Please design the brace between the column and the floor plate of a welding robot's pedestal. Six stand round each column, so we need 9,000 a year.

The column is a steel pipe, 406.4 mm outside with an 8 mm wall, 395 mm high. It stands upright in the middle of a steel floor plate 760 mm across and 20 mm thick. A fillet weld with a leg of up to 8 mm runs round the column's foot. Six floor anchors sit on a 660 mm circle; your braces stand midway between them.

When the arm runs into a stop, the pedestal sees an overturning moment of about 2.5 kN m, in any direction. The robot works indoors among spatter and grinding dust.

The brace joins two steel pieces that are already a weldment, so it is laser-cut from 12 mm S235, tumbled and welded in. At this number a flat profile with no bends or holes is the cheapest form.

It reaches 110 mm out along the floor plate and 130 mm up the column. The inner corner is cut off at 12 × 12 mm, so that the column's own weld runs past underneath without a break. Both tips end in a 12 mm blunt edge instead of a point, which would burn away under the arc.

If the six braces took the whole moment alone, the most loaded one would carry 2,500 / (3 × 0.26) = 3.2 kN. Over its foot, 98 × 12 mm, that is 2.7 MPa, so strength does not set the thickness.

The part in CadQuery (millimetres):

```python
"""Gusset, drawn lying flat: x runs out along the floor plate, y up the column, z through the thickness.
The origin is the cut-off corner, where the column's outside meets the top of the floor plate."""

import cadquery as cq

THICKNESS = 12

result = (
    cq.Workplane("XY")
    .polyline([(12, 0), (110, 0), (110, 12), (12, 130), (0, 130), (0, 12)])
    .close()
    .extrude(THICKNESS)
)
```
